This gear turns a robot gripper's finger and shares its pivot. Datum: pivot axis, z = 0 on the top of the teeth, mm, angles anticlockwise from above.
- Drive gear: 10 teeth, module 0.9, 20 degrees, profile shift +0.45, axis 22.05 away at 153 degrees, face from z = 0 to -5.4.
- Finger: underside at z = 0.6, 3.6 thick, with a hexagonal hole 10.1 across flats, two of its corners at 0 and 180 degrees when shut. It must not turn on the gear.
- Motion: from shut, 30 degrees anticlockwise.
- Pivot: a fixed M3 screw, its 2.4 high head underneath. The head must stay above z = -8, to clear the bench.
- Torque up to 0.70 N m, with the servo left stalled.
- Needed: 100 a year.

With ten teeth on the drive gear and 22.05 between axes, this gear counts 39. It only swings 30 degrees, a little over three teeth, so it is a sector of seven. That keeps one to spare at each end of the travel.

Stall puts 0.70 / 0.01755 = 40 N on a tooth. A face of 4.6 gives 40 / (4.6 x 0.9 x 0.3) = 32 MPa, against about 45 for PLA. That is close enough to call for solid printing and full-radius roots. A deeper face would bring the screw's head nearer the bench; it now ends at z = -7.

Above the teeth a round shoulder of radius 7.5 carries the finger at z = 0.6. A hexagon 10 across flats then fills the finger's hole, leaving 0.05 all round for glue. The shape carries the torque, and the glue removes the play.

The pivot is drilled to 3.1 right through, 8.8 long, which steadies gear and finger on the screw.

CAD program (CadQuery, mm):

```python
"""Driven gear. A toothed sector whose hexagon is glued into the near finger; z = 0 is the top of the teeth.
Its teeth stay in mesh from shut to the fingers' stop, with one to spare at each end."""

import math
import cadquery as cq

SLIP = 0.2  # round a part in a printed pocket
M3_PIVOT_HOLE = 3.1
LEAD_IN = 0.4
CLAW_BACKLASH = 0.15  # of a pair of printed gears
MICRO_UP = 6.8
PALM_UNDER = -1 - MICRO_UP
FINGER_MODULE, FINGER_TEETH = 1.25, 16
CLAW_MODULE, DRIVE_TEETH, DRIVEN_TEETH, SECTOR_TEETH, DRIVE_SHIFT = 0.9, 10, 39, 7, 0.45
DRIVEN_DEDENDUM = 1.05
FINGER_X, FINGER_Y = -51.8, FINGER_MODULE * FINGER_TEETH / 2
CLAW_SERVO_X = FINGER_X - math.sqrt((CLAW_MODULE * (DRIVE_TEETH + DRIVEN_TEETH) / 2) ** 2 - FINGER_Y**2)
CLAW_MESH_ANGLE = math.degrees(math.atan2(FINGER_Y, CLAW_SERVO_X - FINGER_X))  # from the near finger to the servo
FINGER_T = 3.6
FINGER_Z = PALM_UNDER - SLIP - FINGER_T
FINGER_KEY = 10  # hexagon of the driven gear
CLAW_GEAR_TOP = -12.2
DRIVEN_GEAR_T = 4.6
DRIVEN_HUB_R = 7.5


def polar(r, angle):
    return cq.Vector(r * math.cos(math.radians(angle)), r * math.sin(math.radians(angle)), 0)


def heading(v):
    return math.degrees(math.atan2(v.y, v.x))


def web(*discs):
    """Outline stretched round discs (centre, radius), listed anticlockwise."""
    discs = [(cq.Vector(c), r) for c, r in discs]
    pairs = list(zip(discs, discs[1:] + discs[:1]))
    normals = [heading(b - a) - math.degrees(math.acos((ra - rb) / (b - a).Length)) for (a, ra), (b, rb) in pairs]
    edges = []
    for ((a, ra), (b, rb)), leave, follow in zip(pairs, normals, normals[1:] + normals[:1]):
        edges.append(cq.Edge.makeLine(a + polar(ra, leave), b + polar(rb, leave)))
        edges.append(cq.Edge.makeCircle(rb, b, cq.Vector(0, 0, 1), leave, leave + (follow - leave) % 360))
    return cq.Wire.assembleEdges(edges)


def gear(module, teeth, first, count, addendum, shift, backlash, dedendum):
    """20 degree involute gear with a tooth at the angle first; only count teeth stand on the root circle.
    Each gap ends in one full radius."""
    pitch_r = module * teeth / 2
    base_r, root_r, tip_r = pitch_r * math.cos(math.radians(20)), pitch_r - (dedendum - shift) * module, pitch_r + (addendum + shift) * module
    thickness = module * (math.pi / 2 + 2 * shift * math.tan(math.radians(20))) - backlash / 2

    def involute(r):
        pressure = math.acos(min(base_r / r, 1))
        return math.tan(pressure) - pressure

    def half(r):
        return math.degrees(thickness / (2 * pitch_r) + involute(pitch_r) - involute(r))

    start_r = max(base_r, root_r + module / 2)
    spread = 180 / teeth  # from a tooth's middle to where it meets the root circle
    radii = (start_r, (start_r + tip_r) / 2, tip_r)
    angles = [first + k * 360 / teeth for k in range(count)]
    edges = []
    for angle in angles:
        roots, flanks = [], []
        for hand in (-1, 1):
            flanks.append(cq.Edge.makeThreePointArc(*[polar(r, angle + hand * half(r)) for r in radii]))
            roots.append(
                cq.Edge.makeTangentArc(
                    polar(root_r, angle + hand * spread),
                    polar(1, angle + hand * (spread - 90)),
                    polar(start_r, angle + hand * half(start_r)),
                )
            )
        tip = cq.Edge.makeThreePointArc(*[polar(tip_r, angle + hand * half(tip_r)) for hand in (-1, 0, 1)])
        edges += [roots[0], flanks[0], tip, flanks[1], roots[1]]
    leave, follow = angles[-1] + spread, first + 360 - spread
    edges.append(cq.Edge.makeThreePointArc(*[polar(root_r, a) for a in (leave, (leave + follow) / 2, follow)]))
    return cq.Wire.assembleEdges(edges)


def bore(d, length, lead_in=LEAD_IN):
    """Cutter for a through hole from z = 0 to length, chamfered at both mouths."""
    r = d / 2
    return (
        cq.Workplane("XZ")
        .polyline([(0, 0), (r + lead_in, 0), (r, lead_in), (r, length - lead_in), (r + lead_in, length), (0, length)])
        .close()
        .revolve(360, (0, 0), (0, 1))
    )


pitch, pitch_r, shoulder = 360 / DRIVEN_TEETH, CLAW_MODULE * DRIVEN_TEETH / 2, FINGER_Z - CLAW_GEAR_TOP
last = CLAW_MESH_ANGLE + pitch
first = last - (SECTOR_TEETH - 1) * pitch

sector = (
    cq.Sketch()
    .face(gear(CLAW_MODULE, DRIVEN_TEETH, first, SECTOR_TEETH, 1, -DRIVE_SHIFT, CLAW_BACKLASH, DRIVEN_DEDENDUM))
    .face(
        web(((0, 0), DRIVEN_HUB_R), *[(polar(pitch_r, angle), 2) for angle in (first, (first + last) / 2, last)]),
        mode="i",
    )
)
hub = cq.Workplane("XY").cylinder(shoulder, DRIVEN_HUB_R, centered=(True, True, False))
key = (
    cq.Workplane("XY", origin=(0, 0, shoulder))
    .polygon(6, FINGER_KEY / math.cos(math.pi / 6))
    .extrude(FINGER_T)
)

result = (
    cq.Workplane("XY")
    .placeSketch(sector)
    .extrude(-DRIVEN_GEAR_T)
    .union(hub)
    .union(key)
    .faces(">Z")
    .edges()
    .chamfer(LEAD_IN)
    .cut(bore(M3_PIVOT_HOLE, DRIVEN_GEAR_T + shoulder + FINGER_T).translate((0, 0, -DRIVEN_GEAR_T)))
)
```
